Closes the rear of a boat's gearcase and holds the propeller shaft. Distances in mm aft of the gears' apex.

- Gearcase: bore 84, end face at 87, outside diameter 110. Six M5 threads on a 97 mm circle.
- Shaft bearings: 47 outside, at 52 to 67 and 110 to 125.
- Two lip seals, 47 outside, 7 wide each, from 139 to 153.
- Propeller side: a washer starts at 157, and the hub behind it is 58 in diameter. Water should flow smoothly onto it.
- An anode is screwed to the rear with two M5, 9 either side of the centreline, 47.5 to one side of the axis.
- Gear oil must be filled here, between aft bearing and seals.
- Thrust 3 kN ahead or astern. Sea water outside.
- It must come out with shaft and gear as one unit. 25 a year.

All the seats lie on one axis, so this is a turned part, in 6061-T6, powder-coated against the sea water. Powder lies 0.06 to 0.1 thick and the body has only 0.02 a side in its bore, so the body, the bores, the threads, the flange's front face and the anode's seat are masked and stay bare. The bare faces also connect the anode to carrier and gearcase, which it can't protect through paint.

The body is 83.96 in the 84 bore and slides out with shaft and gear. A groove from 74 to 78 takes an O-ring. Between the bearings the bore narrows to 40, which leaves two shoulders 43 apart. Ahead thrust goes from the aft bearing into its shoulder and through the 8 mm flange onto the gearcase's face, so the screws see nothing. Astern, six M5 screws share 3 kN, 500 N each.

The 47 bore for the aft bearing runs on to take both seals. Outside, the tail tapers from 80 to 60 at 155, close to the hub's 58, and stops 2 short of the washer. An M8 oil port enters at 132, between bearing and seals, where fresh oil reaches the bearing first.

The part in build123d (millimetres):

```python
"""Bearing carrier. Z runs aft from the gears' apex, X to starboard and Y up; the oil port is on the underside."""

import math
from build123d import *

PORT = -1
CLEAR = {3: 3.4, 4: 4.5, 5: 5.5, 6: 6.6, 8: 9, 10: 11, 12: 13, 14: 15.5}  # clearance holes
CUT = Mode.SUBTRACT


def polar(radius, count, first=0):
    return [(radius * math.cos(a), radius * math.sin(a)) for a in (math.radians(first + 360 * k / count) for k in range(count))]


GEARCASE_END = 87
CARRIER_SCREWS = polar(48.5, 6, 30)
OIL_PLUG_THREAD = 8
OIL_PLUG_FACE = 16
FILLING_PLUG = (0, -31.5, 132)
CARRIER = [(41, 52), (41.98, 54), (41.98, 74), (39.6, 74), (39.6, 78), (41.98, 78), (41.98, GEARCASE_END), (55, GEARCASE_END), (55, 94), (54, 95),
           (40, 95), (30, 155)]
CARRIER_BORE = [(24, 155), (23.485, 154), (23.485, 110), (20, 110), (20, 67), (23.485, 67), (23.485, 53), (24, 52)]
LEG_ANODE_SCREWS = [(47.5, -9), (47.5, 9)]  # on the starboard side of the gearcase


def outline_face(outline):
    groups = [[Vector(p) for p in item] if isinstance(item, list) else [Vector(item)] for item in outline]
    edges = [Edge.make_spline(group) for group in groups if len(group) > 1]
    edges += [Edge.make_line(a[-1], b[0]) for a, b in zip(groups, groups[1:] + groups[:1]) if (a[-1] - b[0]).length > 1e-6]
    face = Face(Wire(edges))
    return face if face.normal_at().Z > 0 else -face


def along_y(x=0, y=0, z=0, side=PORT):
    """Its Y points aft, along the part's Z. Its Z points down for a side of -1 (PORT), and up for 1."""
    return Plane((x, y, z), (-side, 0, 0), (0, side, 0))


def bosses(diameter, low, high, points=((0, 0),), plane=Plane.XY, mode=Mode.ADD):
    add([Solid.make_cylinder(diameter / 2, high - low, Plane(plane.from_local_coords((*p, low)), plane.x_dir, plane.z_dir)) for p in points], mode=mode)


def holes(diameter, low, high, points=((0, 0),), plane=Plane.XY):
    bosses(diameter, low, high, points, plane, CUT)


def spun(outline, plane=Plane.XY, mode=Mode.ADD):
    """Revolves a (radius, length) outline about the plane's Z."""
    revolve(plane.location * (Plane.XZ * outline_face(outline)), Axis(plane.origin, plane.z_dir), mode=mode)


with BuildPart() as carrier:
    spun(CARRIER + CARRIER_BORE)
    holes(CLEAR[5], GEARCASE_END, 95, CARRIER_SCREWS)
    holes(5, GEARCASE_END, 95, LEG_ANODE_SCREWS)
    holes(OIL_PLUG_FACE, 0, 6, plane=along_y(*FILLING_PLUG))
    holes(OIL_PLUG_THREAD, -12, 0, plane=along_y(*FILLING_PLUG))

result = carrier.part
```
